- Lets the bead-breaker blade of a tyre changer tilt on its arm while the screw that holds it stays tight.
- Arm: 80 mm wide, with 5 mm side walls and a 25 mm reamed hole through both.
- Blade: two ears, one on each side of the arm, pulled together by an M12 screw through the spacer. The ears are set to the spacer's length.
- Motion: about 27 degrees, by hand.
- Load: about 9 kN square to the axis at each side wall, in opposite directions, when a bead is pressed.
- Water, soap and grit.
- 1,000 a year.

If the M12 screw pulled the ears against the arm, the blade would either jam or need a loose screw. I make the spacer 82 mm long, 2 mm more than the arm's width. The screw clamps the ears on its ends, and all three turn together with 1 mm of play on each side.

The outside is 24.9 mm, 0.1 mm under the reamed hole, so it turns by hand even when dirty. The bore is 12.5 mm for the screw. That leaves a wall of 6.2 mm, and 9 kN shears it at only 25 MPa on average. The pressure in the arm's 5 mm wall is higher, about 72 MPa, but the blade moves only when unloaded.

Mild steel S235 is therefore enough. The spacer is turned and drilled from bar, parted off, faced to length and zinc plated, with small chamfers to lead it into the arm.

CAD program (OpenSCAD, mm):

```openscad
// Blade spacer.

$fn = 96;

BEAM = 80;
FORK = BEAM + 2;

outer_d = 24.9;
bore_d = 12.5;
chamfer = 0.5;

// half section of the tube, all four rims chamfered
module profile() {
    ri = bore_d / 2;
    ro = outer_d / 2;
    h = FORK / 2;
    polygon([
        [ri + chamfer, -h],
        [ro - chamfer, -h],
        [ro, -h + chamfer],
        [ro, h - chamfer],
        [ro - chamfer, h],
        [ri + chamfer, h],
        [ri, h - chamfer],
        [ri, -h + chamfer]
    ]);
}

// clamped between the blade's ears, it turns in the arm
rotate_extrude() profile();
```
